Needed: 300 covers a year for the underside of a robot's base, which is bolted down on a plinth.

- Opening to close: 170 mm diameter.
- Recess round it, on the same centre: 202 mm diameter and 6 mm deep from the plinth's surface. Nothing may stand out of it, or the base would rock.
- Fixing: twelve M4 button-head screws, heads 2.2 mm high, on a 186 mm circle, the first at 0°.
- Seal: soft foam, held to a thickness of 1 mm by a steel ring at each screw.
- Load: only the foam's pressure.
- Surroundings: coolant and wash water, IP65.

Height decides the thickness. Seal, plate and screw head have 6 mm between them: 1 + 2 + 2.2 = 5.2 mm leaves 0.8 mm above the plinth. A 3 mm plate would make 6.2 mm and touch. Two millimetres is stiff enough, since the foam presses only lightly and the screws stand 48 mm apart.

5052 sheet resists coolant, and a flat disc with holes is a plain laser job. The disc is 200 mm across, which leaves 1 mm all round in the recess. The twelve 4.5 mm holes give the M4 screws a quarter of a millimetre a side, so the plate drops on without fitting.

CAD program (CadQuery, mm):

```python
"""Floor plate."""

import cadquery as cq

CLEARANCE = {3: 3.4, 4: 4.5, 5: 5.5, 6: 6.6, 8: 9}
FLOOR_PLATE_D = 200
FLOOR_PLATE_T = 2
FLOOR_SCREWS_PCD = 186
FLOOR_SCREWS_COUNT = 12
FLOOR_SCREWS_SIZE = 4

result = (
    cq.Workplane("XY")
    .circle(FLOOR_PLATE_D / 2)
    .extrude(FLOOR_PLATE_T)
    .faces(">Z")
    .workplane(origin=(0, 0, FLOOR_PLATE_T))
    .polarArray(FLOOR_SCREWS_PCD / 2, 0, 360, FLOOR_SCREWS_COUNT)
    .hole(CLEARANCE[FLOOR_SCREWS_SIZE])
)
```
